Wanted: the part that splits a harness pull of 150 N between the thumb and the four fingers of a prosthetic hand.

- Harness: one cord, 1.2 mm.
- Thumb: a tendon of two 0.7 mm strands, knotted to the part.
- Fingers: one 1 mm link cord, which slides through a hole in the plate that pulls the fingers, and whose two legs are each knotted to the part.
- Thumb and fingers rarely need the same travel. The part's own movement must make up a difference of at least 8 mm between them.
- It hangs free on its cords beside the wrist, with no pivot or guide, and should stay within 30 by 25 mm.
- Cords are renewed by hand; sweat; 50 a year.

A bar that hangs from the harness cord and swings is the simplest way to trade travel between two pulls. The harness hole therefore sits in the middle, the thumb's hole 11 mm away, and the link's legs have holes of their own at 6 and 7.3 mm. As the link slides, the fingers follow the middle between its legs' holes, which is 11.7 mm from the thumb's hole. When the line between these two swings by 60° from square to the pull, thumb and fingers differ by 11.7 × sin 60° = 10 mm, which covers the 8 mm asked.

Four loops pull different ways, so the outline is lobed to keep plastic round each hole, within about 23 by 18 mm. All holes are 2.4 mm, twice the thickest cord, for threading by hand. They are chamfered, and each has a shallow groove to the edge that keeps its loop in place. The groove is 0.6 mm deep and the chamfer only 0.4 mm, so a plain groove would turn the loop over a square edge, which can fray it. Each groove therefore runs down into its hole over a 0.5 mm round.

Printing it flat and solid in PLA, 3.6 mm thick, puts the pull along the layers and the grooves on top, where they need no support.

The model, in build123d:

```python
"""Pull plate."""

from build123d import *

LEAD_IN = 0.4
PLATE_T, PLATE_EDGE, PLATE_HOLE = 3.6, 1.2, 2.4
CORD_GROOVE, CORD_GROOVE_DEPTH = 1.8, 0.6  # on top, from each hole to the edge
CORD_ROUND = 0.5  # radius over which a groove runs down into its hole
PLATES = {
    "finger plate": dict(
        at=(3, -33, 0),
        outline=[(-13.5, 0), (-11.5, 4), (-8, 6), (-5, 9.5), (-1, 10.5), (2, 9.5), (6, 11), (11, 10.5), (13.5, 7), (13, 2), (12, -2), (12, -6),
                 (9.5, -8.5), (5, -10), (2, -13), (-3, -13), (-6, -10.5), (-8.5, -7.5), (-12.5, -4.5)],
        holes=[(-8.5, -1), (-1.5, 4.5), (6.5, -3), (9.5, 6.5), (-0.5, -9)]),
    "pull plate": dict(
        at=(22, -59, 0),
        outline=[(-12, -5), (-9.5, -0.5), (-5, 3), (-1, 6), (3, 9), (7, 9), (10, 8), (10.5, 4.5), (7.5, 1.8), (5.8, -0.8), (7.8, -4.5), (6, -6.7), (-1, -6), (-5.5, -8), (-10, -8)],
        holes=[(-8.5, -4.5), (6, 5.8), (1.5, 0), (-4.5, -0.5)])}  # the thumb has a hole of its own beside the link's, so that the plate is a balance bar
LINE, LINK_LINE, INPUT_LINE = 0.7, 1, 1.2
TIES = {
    "Little": ("finger plate", 0, 88, LINE, 4), "Ring": ("finger plate", 1, 110, LINE, 4), "Middle": ("finger plate", 2, 108, LINE, 4),
    "Index": ("finger plate", 3, 125, LINE, 4), "Link": ("finger plate", 4, 12, LINK_LINE, 0), "Thumb": ("pull plate", 0, 197, LINE, 5),
    "Left leg": ("pull plate", 3, 165, LINK_LINE, 3), "Right leg": ("pull plate", 1, 125, LINK_LINE, 4), "Input": ("pull plate", 2, -10, INPUT_LINE, 1)}
LINK_OVER = -90  # the way in which the link's left leg leaves, over the finger plate


def spot(place, *point):
    return (place * Pos(*point)).position


def cord_groove(name):
    """The frame of a cord's groove in its plate, from the hole with x along it."""
    on, hole, way, *_ = TIES[name]
    at = Pos(PLATES[on]["holes"][hole]) * Rot(0, 0, LINK_OVER if name == "Link" else way)
    return at, to_edge(on, at)


def to_edge(plate, at):
    outline = Edge.make_spline([Vector(p) for p in PLATES[plate]["outline"]], periodic=True)
    return min((p - at.position).length for p in outline.find_intersection_points(Edge.make_line(at.position, spot(at, 20, 0, 0))))


def groove_room(at, edge):
    """The room of a cord's groove, from the plate's edge and down into the hole over a round."""
    z, bend = PLATE_T - CORD_GROOVE_DEPTH + CORD_GROOVE / 2, CORD_ROUND + CORD_GROOVE / 2
    x = PLATE_HOLE / 2 + CORD_ROUND - 0.02  # ends just clear of the hole's wall, for a clean cut
    out, turn, down = spot(at, edge, 0, z), spot(at, x, 0, z), spot(at, x - bend, 0, z - bend)
    path = Wire([Edge.make_line(out, turn), Edge.make_tangent_arc(turn, turn - out, down)])
    return Solid.sweep(Face(Wire.make_circle(CORD_GROOVE / 2, Plane(out, z_dir=turn - out))), path)


name = "pull plate"

plate = PLATES[name]
with BuildPart() as part:
    with BuildSketch():
        with BuildLine():
            Spline(*plate["outline"], periodic=True)
        make_face()
    extrude(amount=PLATE_T)
    fillet(part.edges().group_by(Axis.Z)[-1], PLATE_EDGE)
    chamfer(part.edges().group_by(Axis.Z)[0], LEAD_IN)
    with Locations(*plate["holes"]):
        Hole(PLATE_HOLE / 2)
    chamfer(part.edges().filter_by(GeomType.CIRCLE).filter_by(lambda e: e.is_closed), LEAD_IN)
    for at, edge in [cord_groove(line) for line in TIES if TIES[line][0] == name]:
        add(groove_room(at, edge), mode=Mode.SUBTRACT)

result = part.part
```
